At the outer end of a delta robot's upper arm, two forearms hang side by side on small cardan crosses. This piece joins them to the arm. Datum: the arm tube's axis, and the plane across it through the crosses.

- Tube: carbon, 42 × 38, bonded on. It ends 21 short of the crosses' plane. A 3.04 mm notch in its underside, 5.5 long from that end, must be used to clock it.
- Crosses: centres 16.5 below the tube's axis, 34 to either side. Each turns, across the arm, in two bearings 9 outside with 10.3 flanges. The faces for flanges and shims are 22 apart.
- Each bearing is closed from below by a cap, 15.5 × 3.5, with two M1.6 screws 12.3 apart.
- The forearms' forks turn in a circle of 11.3 radius around each cross.
- Load: up to 200 N a bearing when the arm hits its stop.
- It moves at up to 10 g, so mass counts. 180 a year.

This mass sits at the far end of the arm, so I mill it from 7075 and remove what carries nothing.

The body is a plate 15.5 thick and 97 wide, with two arched windows. Each is 22 wide and 12.5 high, which clears the fork by 1.2. The outer legs are 3.5 thick, as wide as the caps. The bearing seats, 9.02, are reamed in line as whole holes, and the outline then halves them, so both seats of a window agree.

A boss leads back to the tube's spigot: 25 long, with a 37.96 land that centres the tube, and then 37.6 for a 0.2 glue gap. A 3 mm dowel stands in the tube's notch. The spigot is bored 33 to within 2.5 of the front face, and two triangular pockets lighten the plate.

Four bearings at 200 N, 37 mm from the middle of the glue, bend it with 30 N m. That is about 1.5 MPa of shear, little for epoxy.

The part in build123d (millimetres):

```python
"""Elbow head. Bonded in the tube along z; its four legs carry two crosses on the line y = -ARM_DROP, z = 0."""

from build123d import *

ARM_DROP = 16.5  # the elbow axis lies below the tube's axis
PAIR = 68  # between the two forearms of a chain
PITCH = {1.6: 0.35, 3: 0.5, 4: 0.7, 5: 0.8, 6: 1, 7: 0.5, 8: 1.25, 10: 1.5, 30: 1.5}
RUN_OUT = 2.5  # pitches drilled beyond a blind thread
REAM, REAM_BEYOND = 0.2, 0.6  # a reamed hole is drilled so much smaller, and so much deeper
LEAD = 0.5  # lead-in chamfer
SLIP = 0.04
PIVOT_BOND = 0.02
DOWEL_PRESS = 0.02
GLUE_GAP = 0.2  # a side, in the carbon tubes; a land at each spigot's root centres the tube
TUBE_D = 42
TUBE_WALL = 2
TUBE_SPIGOT_D, TUBE_SPIGOT_BORE = TUBE_D - 2 * (TUBE_WALL + GLUE_GAP), 33
TUBE_LAND_D, TUBE_LAND_L = TUBE_D - 2 * TUBE_WALL - SLIP, 7
TUBE_PIN_D = 3
TUBE_PIN_L = 6
TUBE_PIN_AT = 3.5
HEAD_BOSS, HEAD_BLEND, HEAD_SKIN, HEAD_SPIGOT_L, HEAD_BELLY_R = 21, 6, 2.5, 25, 21.5
HEAD_ROOF = ((-3, 6), (30, 10, 60), (23.5, 22))  # eaves: height, radius; knee: x, height, radius; ridge: height, radius
HEAD_POCKET, HEAD_POCKET_R, HEAD_POCKET_DEPTH = ((24.5, -1.5), (40, -1.5), (24.5, 10.5)), 1.6, 10
HEAD_VENT_D, HEAD_VENTS, HEAD_VENT_Z, HEAD_TOP_HOLE_D = 2.5, (8, -12), -14.5, 2
PIVOT_BEARING = (4, 9, 4)
PIVOT_SEAT_D = PIVOT_BEARING[1] + PIVOT_BOND
LEG_W, LEG_T, WINDOW_W, WINDOW_H, WINDOW_R = 15.5, 3.5, 22, 12.5, 6.5
LEG_HOLE_D, LEG_HOLES = 1.5, (6.2, 9.5)
HALF_WIDTH = PAIR / 2 + WINDOW_W / 2 + LEG_T
PITCH_SEAT = WINDOW_W / 2 + LEG_T / 2
SEAT_DEPTH = LEG_T + WINDOW_W + 3  # from the outer leg's face into the inner leg
CAP_SCREWS = 12.3
CAP_THREAD = 3.8
DOWN = (Align.CENTER, Align.CENTER, Align.MAX)


def at_height(z, up=True):
    """A face at z for holes that go down from it, or up from it if it looks down."""
    return [Plane.XY.offset(z), Plane((0, 0, z), x_dir=(1, 0, 0), z_dir=(0, 0, -1))][not up]


def bore(plane, points, d, depth):
    """Holes from a face; the points are given in the piece's coordinates, and fall on the face."""
    spots = [plane.to_local_coords(Vector(p)) for p in points]
    with Locations(plane), Locations(*[(s.X, s.Y) for s in spots]):
        Cylinder(d / 2, depth, align=DOWN, mode=Mode.SUBTRACT)


def tap(plane, points, size, depth):
    bore(plane, points, size, depth)
    bore(plane, points, size - PITCH[size], depth + RUN_OUT * PITCH[size])


def outline(rows, plane=Plane.XY):
    """A polygon from rows (x, y), (x, y, chamfer) or (x, y, 0, radius)."""
    with BuildSketch() as sketch:
        with BuildLine():
            Polyline(*[row[:2] for row in rows], close=True)
        make_face()
        for x, y, *edge in rows:
            if any(edge):
                corner = sketch.vertices().sort_by_distance((x, y))[0]
                chamfer(corner, edge[0]) if edge[0] else fillet(corner, edge[1])
    return plane * sketch.sketch


def half_section(*rows):
    """The half section of a turned piece, from rows (diameter, z, chamfer, radius)."""
    return outline([(d / 2, *rest) for d, *rest in rows], Plane.XZ)


def leg_seats_from(side):
    """The two seats of one window, from the outer leg's face."""
    bore(side, [side.origin], PIVOT_SEAT_D, SEAT_DEPTH)
    bore(side, [side.origin], PIVOT_SEAT_D - REAM, SEAT_DEPTH + REAM_BEYOND)


def tube_spigot(shoulder, length, pin_face):
    """What the upper arm's tube is bonded on: land, spigot, and the hole for its dowel."""
    section = half_section((0, 0), (TUBE_LAND_D, 0), (TUBE_LAND_D, TUBE_LAND_L), (TUBE_SPIGOT_D, TUBE_LAND_L), (TUBE_SPIGOT_D, length, LEAD), (0, length))
    revolve(shoulder.location * section, Axis(shoulder.origin, shoulder.z_dir))
    bore(pin_face, [pin_face.origin], TUBE_PIN_D - DOWEL_PRESS, TUBE_PIN_L)


LEGS = [side * PAIR / 2 + s * PITCH_SEAT for side in (-1, 1) for s in (-1, 1)]
CAP_HOLES = (-CAP_SCREWS / 2, CAP_SCREWS / 2)
HEAD_PIN_FACE = Plane((0, -TUBE_D / 2, -HEAD_BOSS - TUBE_PIN_AT), z_dir=(0, -1, 0))


def head_outline():
    (eaves, eaves_r), (knee_x, knee, knee_r), (ridge, ridge_r) = HEAD_ROOF
    near, far, lintel = PAIR / 2 - WINDOW_W / 2, PAIR / 2 + WINDOW_W / 2, WINDOW_H - ARM_DROP
    side = [(near, -ARM_DROP), (near, lintel, 0, WINDOW_R), (far, lintel, 0, WINDOW_R), (far, -ARM_DROP),
            (HALF_WIDTH, -ARM_DROP), (HALF_WIDTH, eaves, 0, eaves_r), (knee_x, knee, 0, knee_r)]
    roof = outline([*side, (0, ridge, 0, ridge_r), *[(-x, *rest) for x, *rest in reversed(side)]])
    with BuildSketch() as sketch:
        Circle(HEAD_BELLY_R)
        split(bisect_by=Plane.XZ, keep=Keep.TOP)
        add(roof)
        fillet([v for v in sketch.vertices() if abs(v.Y + ARM_DROP) < 0.01 and abs(v.X) < HEAD_BELLY_R], WINDOW_R)
    return sketch.sketch


def head_pockets():
    return [outline([(s * x, y, 0, HEAD_POCKET_R) for x, y in HEAD_POCKET]) for s in (-1, 1)]


HEAD_END = -HEAD_BOSS - HEAD_SPIGOT_L
HEAD_TOP_HOLE = (0, HEAD_BELLY_R, 1)

back, face = -LEG_W / 2, LEG_W / 2
flank = [(TUBE_D / 2, -HEAD_BOSS), (TUBE_D / 2, back, 0, HEAD_BLEND), (2 * HALF_WIDTH, back), (2 * HALF_WIDTH, face)]
with BuildPart() as head:
    extrude(outline([*[(-x, *rest) for x, *rest in reversed(flank)], *flank], Plane.XZ), amount=TUBE_D, both=True)
    extrude(head_outline(), amount=-HEAD_END, both=True, mode=Mode.INTERSECT)
    tube_spigot(at_height(-HEAD_BOSS, False), HEAD_SPIGOT_L, HEAD_PIN_FACE)
    bore(at_height(HEAD_END, False), [(0, 0)], TUBE_SPIGOT_BORE, face - HEAD_SKIN - HEAD_END)
    for pocket in head_pockets():
        extrude(Pos(0, 0, face) * pocket, amount=HEAD_POCKET_DEPTH, dir=(0, 0, -1), mode=Mode.SUBTRACT)
    tap(Plane.XZ.offset(ARM_DROP), [(x, 0, z) for x in LEGS for z in CAP_HOLES], 1.6, CAP_THREAD)
    for s in (-1, 1):
        side = Plane((s * HALF_WIDTH, -ARM_DROP, 0), x_dir=(0, 1, 0), z_dir=(s, 0, 0))
        leg_seats_from(side)
        bore(side, [(0, y - ARM_DROP, 0) for y in LEG_HOLES], LEG_HOLE_D, 2 * LEG_T)
        bore(side, [(0, y, HEAD_VENT_Z) for y in HEAD_VENTS], HEAD_VENT_D, HALF_WIDTH)
    bore(Plane.ZX.offset(TUBE_D), [HEAD_TOP_HOLE], HEAD_TOP_HOLE_D, TUBE_D)

result = head.part
```
